In the hover a helicopter's two-stroke engine gets no headwind, so a fan on its upright crankshaft must cool it, and also pass 1.35 N m on to a clutch, at 11,200 rpm, counter-clockwise seen from above. From the shaft's shoulder upward, the seat is 10 mm in diameter and 10 mm long with a 3 mm key, followed by 10 mm of M6 thread for a flange nut of 14.2 mm. The clutch sits on a face 23 mm above the shoulder, centred by a spigot of 14.98 mm that is 2.5 mm long, and held by two M4 screws 23 mm apart. A shroud surrounds the fan with 76.8 mm of inside diameter and a roof 16.4 mm above the shoulder; air enters through a 62 mm hole in the roof and leaves at one side, through a duct 56.4 mm wide that is open below, over the cylinder. Build 60 a year.

The clutch has to run true to the crank, so bore, recess and top face are turned together from 6061 bar. The blades are then milled and the keyway broached.

The bore is 11 mm long on a 10 mm seat: the nut presses on the fan and not on the shaft's end. It lies in a 15 mm recess, whose rim also centres the clutch's spigot. The 30 mm hub leaves 2 mm of metal inside each M4 thread and 1.5 mm outside.

Eight blades stand on a 2 mm disc of 72 mm, which clears the shroud by at least 2.4 mm. They are 13 mm high, so their tops pass 1.4 mm under the roof. Their tips trail their inner ends by 14 degrees about the axis, so that they lean back from the radius by 40 degrees at the inner end and 26 at the tip. They are 2.4 mm thick. Each weighs about 1.25 g, and at 11,200 rpm pulls outward with 0.00125 x 0.029 x 1,173² = 50 N.

The part in build123d (millimetres):

```python
"""Fan."""

import math
from build123d import *

def polar(r, degrees):
    return r * math.cos(math.radians(degrees)), r * math.sin(math.radians(degrees))


Z = Vector(0, 0, 1)
BASE = (Align.CENTER, Align.CENTER, Align.MIN)
SIDES = (1, -1)
LEAD_IN = 0.3
FAN_D = 72
FAN_H = 23
FAN_HUB = 30
FAN_BLADES = 8
FAN_BLADE_H = 13
KEY_W = 3
KEYWAY = 6.4
FAN_RECESS = 15
CLUTCH_BOLTS = 11.5


def rounds(*steps, mode=Mode.ADD):
    """Diameters on the z axis, each as (diameter, from, to)."""
    for d, low, high in steps:
        with Locations((0, 0, low)):
            Cylinder(d / 2, high - low, align=BASE, mode=mode)


def bores(*steps):
    rounds(*steps, mode=Mode.SUBTRACT)


def block(xs, ys, zs, mode=Mode.ADD):
    """A box between two values on each axis."""
    with Locations((min(xs), min(ys), min(zs))):
        Box(abs(xs[1] - xs[0]), abs(ys[1] - ys[0]), abs(zs[1] - zs[0]), align=Align.MIN, mode=mode)


def pegs(d, length, along, points, mode=Mode.ADD):
    with Locations(*[Plane(p, z_dir=along) for p in points]):
        Cylinder(d / 2, length, align=BASE, mode=mode)


def holes(d, depth, along, points):
    """Holes from each point along a direction. At a thread's size they are tapped."""
    pegs(d, depth, along, points, Mode.SUBTRACT)


def lead_in(builder, *rims, size=LEAD_IN):
    """Chamfers the rims (diameter, z) that lie about the z axis."""
    circles = builder.edges().filter_by(GeomType.CIRCLE)
    chamfer([e for d, z in rims for e in circles if abs(2 * e.radius - d) < 1e-3 and (e.arc_center - Z * z).length < 1e-3], size)


def bar(a, b, width, mode=Mode.ADD):
    """A round-ended bar or slot between two points of the open sketch."""
    with Locations(((a[0] + b[0]) / 2, (a[1] + b[1]) / 2)):
        SlotCenterToCenter(math.dist(a, b), width, rotation=math.degrees(math.atan2(b[1] - a[1], b[0] - a[0])), mode=mode)


with BuildPart() as p:
    rounds((FAN_D, 0, 2), (FAN_HUB, 2, FAN_H))
    with BuildSketch(Plane.XY.offset(2)):
        for k in range(FAN_BLADES):
            bar(polar(23.5, 360 * k / FAN_BLADES), polar(34.5, 360 * k / FAN_BLADES - 14), 2.4)
    extrude(amount=FAN_BLADE_H)
    bores((10, 0, 11), (FAN_RECESS, 11, FAN_H))
    lead_in(p, (10, 0), (FAN_RECESS, FAN_H))
    block((0, KEYWAY), (-KEY_W / 2, KEY_W / 2), (0, 11), Mode.SUBTRACT)  # keyway
    holes(4, 12, -Z, [(0, s * CLUTCH_BOLTS, FAN_H) for s in SIDES])

result = p.part
```
